- The elbow of a palletizing robot: hangs on two pins, carries the forearm's roll bearing and houses its gears. It moves with the arm, so mass counts.
- Datum: roll axis, with x forward from above the elbow pin.
- Pins: 190 mm below the axis, at x = 0 and -280. Their caps have 56 mm sleeves. The uprights between need 176 mm of clear width, and their round ends have a 58 mm radius about the pins.
- Front: reducer flange and roller bearing, 210 mm across, from x = 185 to 225, with twelve M8 screws on a 187 mm circle; then a 10 mm seal. The reducer's body is 166 mm across, back to x = 105.
- Gears from x = -27 to -7: one of 184 mm on the axis, one of 92 mm centred 125 mm to the far side and 48 mm up. A flat cover closes them at x = -40.
- Tail pin pull 30 kN; roll torque 1 kN m.
- Greased gears, dusty hall.
- 150 a year.

Bearing seat, gear room and pin eyes must stay aligned, and the part rides on the arm. One A356 sand casting with two cores gives all three, and is then milled in four settings.

- The barrel is 232 mm across with 12 mm walls, which leaves 12 mm round the large gear. A lobe on the far side houses the small one, and the rear mouth just passes both. A crest and a swell blend into the barrel.
- A 25 mm web at x = 160 to 185 takes the bearing's M8 threads. The front is bored to 210.15 mm.
- Two plates, 25.4 mm thick and 176 mm apart, hold the 56 mm eyes. At x = -125 each is about 143 mm deep: 15,000 × 155/(25.4 × 143²/6) = 27 MPa.
- The barrel's underside clears the upright's round end by 16 mm.
- The plates' edges have 1.5° of draft.

CAD program (CadQuery, mm):

```python
"""Elbow housing."""

import math
import cadquery as cq

PLATE_25 = 25.4
WIDE_SLIP = 0.15  # where spigot or bore is milled, and the screws' friction holds the place; round a bought ring it goes on the bore
LEAD_IN = 0.5
MASTER_D, MASTER_DEPTH = 5, 6  # a pair of reamed holes lines up across each axis, to find its zero again
CAST_DRAFT = 1.5
TAIL = 280  # from the elbow pin back to the tail pin
ROLL_OFFSET = 190  # the roll axis above the elbow pin
LUG_Y = 88
LUG_OUT = LUG_Y + PLATE_25
SLEEVE_D = 56
BARREL_D, BARREL_X, BARREL_WALL = 232, (-40, 236), 12
CREST, CREST_R, CREST_X = 112, 64, 90  # the lobe on top
SWELL, SWELL_R = (80, 46), 64  # beside it on the far side, and as long
LOBE_ANGLE, LOBE_R, LOBE_X, BLEND = 21, 73, 22, 20  # the motor's lobe
TAIL_PLATE = [(-358, -255, 64), (52, -255, 190), (222, -52), (-32, -52), (-40, -74), (-47, -74), (-125, -125, 300), (-358, -125, 64)]
ROLL_GEARS = dict(module=2, pinion=44, wheel=90, face=20, x=-27)  # the pinion passes through the motor's pilot
ROLL_CENTRES = ROLL_GEARS["module"] * (ROLL_GEARS["pinion"] + ROLL_GEARS["wheel"]) / 2
ROLL_MOTOR = (ROLL_CENTRES * math.cos(math.radians(LOBE_ANGLE)), ROLL_CENTRES * math.sin(math.radians(LOBE_ANGLE)))
ROLL_GEAR = dict(ratio=70, body=166, flange=15, length=95, output=138, shaft=50, tube=34)
ROLL_RING = dict(bore=90, outer=210, width=25, track=147.5, roller=10, inner_pcd=112, outer_pcd=187, inner_count=12, outer_count=12, screw=8, sunk=8.6, inner_hole=9)
ROLL_RING_X, WEB_T, WEB_BORE = 200, 25, 168
ROLL_BORE = ROLL_RING["outer"] + WIDE_SLIP
ROLL_SEAT_X = ROLL_RING_X - ROLL_GEAR["flange"]
GEAR_MOUTH = (94, 50)
GEAR_LIP = 14
GEAR_COVER_SCREWS = [(100, a) for a in (125, 170, 215, 260, 305)] + [(140, -9), (138, 53), (104, 85)]  # radius and bearing
ROLL_MASTER_X = (212, 244)  # under the barrel, and under the forearm's collar in front of it
PITCH = {3: 0.5, 4: 0.7, 5: 0.8, 6: 1, 8: 1.25, 10: 1.5, 12: 1.75}  # ISO coarse threads
TAP_DRILL = {3: 2.5, 4: 3.3, 5: 4.2, 6: 5, 8: 6.8, 10: 8.5, 12: 10.2}


def polar(radius, angle, centre=(0, 0)):
    return centre[0] + radius * math.cos(math.radians(angle)), centre[1] + radius * math.sin(math.radians(angle))


def inset(corners, by):
    """An outline of (x, y, radius) corners, counter-clockwise, with its sides moved in by one distance."""
    lines = []
    for p, q in zip(corners, corners[1:] + corners[:1]):
        length = math.dist(p[:2], q[:2])
        a, b = (p[1] - q[1]) / length, (q[0] - p[0]) / length
        lines.append((a, b, a * p[0] + b * p[1] + by))
    moved = []
    for k, corner in enumerate(corners):
        (a, b, c), (d, e, f) = lines[k - 1], lines[k]
        radius = corner[2] - math.copysign(by, a * e - b * d) if corner[2:] else 0
        moved.append(((c * e - b * f) / (a * e - b * d), (a * f - c * d) / (a * e - b * d), radius))
    return moved


def outline(workplane, corners):
    """A closed wire through corners (x, y), or (x, y, radius) where they are rounded."""
    ends = []
    for before, here, after in zip(corners[-1:] + corners[:-1], corners, corners[1:] + corners[:1]):
        p, radius = cq.Vector(*here[:2]), here[2] if here[2:] else 0
        a, b = (cq.Vector(*before[:2]) - p).normalized(), (cq.Vector(*after[:2]) - p).normalized()
        half = a.getAngle(b) / 2
        run = radius / math.tan(half)
        ends.append((p + a * run, p + (a + b).normalized() * (radius / math.sin(half) - radius), p + b * run) if radius else (p, None, p))
    path = workplane.moveTo(ends[0][0].x, ends[0][0].y)
    for k, (start, middle, end) in enumerate(ends):
        if k:
            path = path.lineTo(start.x, start.y)
        if middle is not None:
            path = path.threePointArc((middle.x, middle.y), (end.x, end.y))
    return path.close()


def hull(x, *circles):
    """The wire that a band makes round circles (y, z, radius), counter-clockwise, in the plane at x."""
    runs = []
    for (x0, y0, r0), (x1, y1, r1) in zip(circles, circles[1:] + circles[:1]):
        way = math.degrees(math.atan2(y1 - y0, x1 - x0) - math.acos((r0 - r1) / math.hypot(x1 - x0, y1 - y0)))
        runs.append((way, polar(r0, way, (x0, y0)), polar(r1, way, (x1, y1))))
    path = cq.Workplane("YZ", origin=(x, 0, 0)).moveTo(*runs[-1][2])
    for (cx, cy, r), before, after in zip(circles, runs[-1:] + runs[:-1], runs):
        middle = polar(r, before[0] + (after[0] - before[0]) % 360 / 2, (cx, cy))
        path = path.threePointArc(middle, after[1]).lineTo(*after[2])
    return path.close()


def turned(profile):
    """A body of revolution about the x axis, from corners (x, radius)."""
    return outline(cq.Workplane("XY"), profile).revolve(360, (0, 0, 0), (1, 0, 0))


def bores(profile, spots, plane):
    """Round cutters from corners (radius, height), set at spots on the plane."""
    cutter = cq.Workplane("XZ").polyline(profile).close().revolve(360, (0, 0, 0), (0, 1, 0)).val()
    return cq.Workplane(plane).pushPoints(spots).eachpoint(lambda loc: cutter.moved(loc), True)


def blind(diameter, depth, spots, plane, point=140):
    """Holes that end in the drill's point."""
    r = diameter / 2
    return bores([(0, 0), (r, 0), (r, -depth), (0, -depth - r / math.tan(math.radians(point / 2)))], spots, plane)


def tapped(size, depth, spots, plane):
    """Blind tapped holes: the thread, three pitches of core hole and the drill's point."""
    core, deep = TAP_DRILL[size] / 2, depth + 3 * PITCH[size]
    return bores([(0, 0), (size / 2, 0), (size / 2, -depth), (core, -depth), (core, -deep), (0, -deep - core * math.tan(math.radians(20)))], spots, plane)


def facing_x(x, way=1):
    """A face that looks along x or -x; its second axis is the piece's z."""
    return cq.Plane((x, 0, 0), (0, way, 0), (way, 0, 0))


def facing_y(y, way=1):
    """A face that looks along y or -y; its first axis is the piece's x."""
    return cq.Plane((0, y, 0), (1, 0, 0), (0, way, 0))


def seat(diameter, depth, spots, plane):
    """Bores with a lead-in."""
    r = diameter / 2
    return bores([(0, 0), (r + LEAD_IN, 0), (r, -LEAD_IN), (r, -depth), (0, -depth)], spots, plane)


def blended_end(x):
    """What lies behind the front of a lobe, which runs into the barrel with a blend."""
    r = BARREL_D / 2 - 1
    return turned([(BARREL_X[0] - 20, 0), (BARREL_X[0] - 20, 260), (x - 12, 260), (x + 2, r, BLEND), (x + 2 * BLEND, r), (x + 2 * BLEND, 0)])


def crest_section(x, less=0):
    return hull(x, (0, 0, BARREL_D / 2 - 1.5 - less), (0, CREST, CREST_R - less))


def swell_section(x, less=0):
    return hull(x, (0, 0, BARREL_D / 2 - 4 - less), (*SWELL, SWELL_R - less))


def lobe_section(x, less=0):
    return hull(x, (0, 0, BARREL_D / 2 - 8 - less), (*ROLL_MOTOR, LOBE_R - less), (0, 70, 60 - less))


def elbow_skin():
    """Barrel and lobes."""
    rear, length = BARREL_X[0], BARREL_X[1] - BARREL_X[0]
    upper = crest_section(rear).extrude(length).union(swell_section(rear).extrude(length)).intersect(blended_end(CREST_X))
    motor = lobe_section(rear).extrude(length).intersect(blended_end(LOBE_X))
    return cq.Workplane("YZ", origin=(rear, 0, 0)).circle(BARREL_D / 2).extrude(length).union(upper).union(motor)


def elbow_room():
    """The cored room, with the bores at the front."""
    lip, web, bore, ring = BARREL_X[0] + GEAR_LIP, ROLL_SEAT_X - WEB_T, WEB_BORE / 2, ROLL_BORE / 2
    r = BARREL_D / 2 - BARREL_WALL
    room = turned([(lip, 0), (lip, r), (web, r, 4), (web, bore), (ROLL_SEAT_X, bore), (ROLL_SEAT_X, ring), (BARREL_X[1] + 40, ring), (BARREL_X[1] + 40, 0)])
    mouth = hull(BARREL_X[0] - 40, (0, 0, GEAR_MOUTH[0]), (*ROLL_MOTOR, GEAR_MOUTH[1])).extrude(GEAR_LIP + 41)
    room = room.union(mouth)
    for section, x in ((crest_section, CREST_X - 16), (swell_section, CREST_X - 16), (lobe_section, LOBE_X - 18)):
        room = room.union(section(lip, BARREL_WALL).extrude(x - lip))
    return room


def tail_plate(side):
    """Its edge has the pattern's draft."""
    rims = [
        outline(cq.Workplane("XZ", origin=(0, side * y, 0)), inset(TAIL_PLATE, (y - LUG_Y) * math.tan(math.radians(CAST_DRAFT)))).val()
        for y in (LUG_Y, LUG_OUT)
    ]
    shoulder, rear = TAIL_PLATE[2][1], TAIL_PLATE[3][0] - 30
    bevel = (
        cq.Workplane("YZ", origin=(rear, 0, 0))
        .polyline([(side * (LUG_OUT - 14), shoulder + 2), (side * (LUG_OUT + 7), shoulder + 2), (side * (LUG_OUT + 7), shoulder - 10)])
        .close()
        .extrude(BARREL_X[1] - rear)
    )
    return cq.Workplane(obj=cq.Solid.makeLoft(rims, True)).cut(bevel)


ELBOW_PINS = [(0, -ROLL_OFFSET), (-TAIL, -ROLL_OFFSET)]
COVER_BOLTS = [polar(*spot) for spot in GEAR_COVER_SCREWS]
BARREL_MASTER = cq.Plane((ROLL_MASTER_X[0], 0, -BARREL_D / 2), (1, 0, 0), (0, 0, -1))

housing = elbow_skin().union(tail_plate(-1)).union(tail_plate(1)).cut(elbow_room())
housing = housing.cut(seat(ROLL_BORE, 1, [(0, 0)], facing_x(BARREL_X[1])))
for side in (-1, 1):
    housing = housing.cut(seat(SLEEVE_D, PLATE_25, [(x, -side * z) for x, z in ELBOW_PINS], facing_y(side * LUG_OUT, side)))
ring_holes = (
    cq.Workplane(facing_x(ROLL_SEAT_X))
    .polarArray(ROLL_RING["outer_pcd"] / 2, 0, 360, ROLL_RING["outer_count"])
    .circle(8 / 2)
    .extrude(-(WEB_T + 3))
)
housing = (
    housing.cut(ring_holes)
    .cut(tapped(6, 14, [(-y, z) for y, z in COVER_BOLTS], facing_x(BARREL_X[0], -1)))
    .cut(blind(MASTER_D, MASTER_DEPTH, [(0, 0)], BARREL_MASTER, 118))
)

result = housing
```
